- Gripping end of a prosthetic digit. The same part has to suit four fingers and the thumb.
- Mates with a peg on the digit's end: 4.5 mm in diameter, 5 mm long, standing on a flat face. That face is 10 mm across on the fingers and 9.4 on the thumb.
- Presses on objects with about 8 N on a finger and 14 N on the thumb, from the front and from the side.
- Must hold smooth things such as a pen or a glass, and give a little.
- Skin grease, household cleaners and a glove over it.
- May add up to 12 mm to the digit's length.
- Five to a hand, 750 a year. It should be replaceable when worn.

Grip and a little give call for rubber, and skin grease points to NBR. At 750 a year, one small mould pays, provided all five digits share the shape. The thumb's face is the smallest at 9.4 mm, so the base is 9 mm across and overhangs neither.

The pad is a rounded cone 10 mm long. A blind hole 5.2 mm deep takes the peg, with 0.2 mm left at its end, so the base seats on the digit's face. The hole narrows from 4.6 to 4.5 mm, which centres the pad while the adhesive sets. A worn pad is cut off and a new one bonded on.

Beyond the peg lie 4.8 mm of solid rubber, and this is where the tip gives. Around the peg the wall is thinner, so a sideways push is backed by the peg. The whole is round about its axis and needs no turning into place. It also draws straight out of the mould.

CAD program (CadQuery, mm):

```python
"""Finger pad."""

import cadquery as cq

PEG_D = 4.5
PEG = 5

profile = (
    cq.Sketch()
    .polygon(
        [
            (PEG_D / 2 + 0.05, 0),
            (4.5, 0),
            (4.2, 4),
            (2.4, 10),
            (0, 10),
            (0, PEG + 0.2),
            (PEG_D / 2, PEG + 0.2),
            (PEG_D / 2 + 0.05, 0),
        ]
    )
    .vertices(cq.selectors.NearestToPointSelector((4.2, 4, 0)))
    .fillet(8)
    .reset()
    .vertices(cq.selectors.NearestToPointSelector((2.4, 10, 0)))
    .fillet(2.5)
    .reset()
)

result = cq.Workplane("XZ").placeSketch(profile).revolve(360, (0, 0, 0), (0, 1, 0))
```
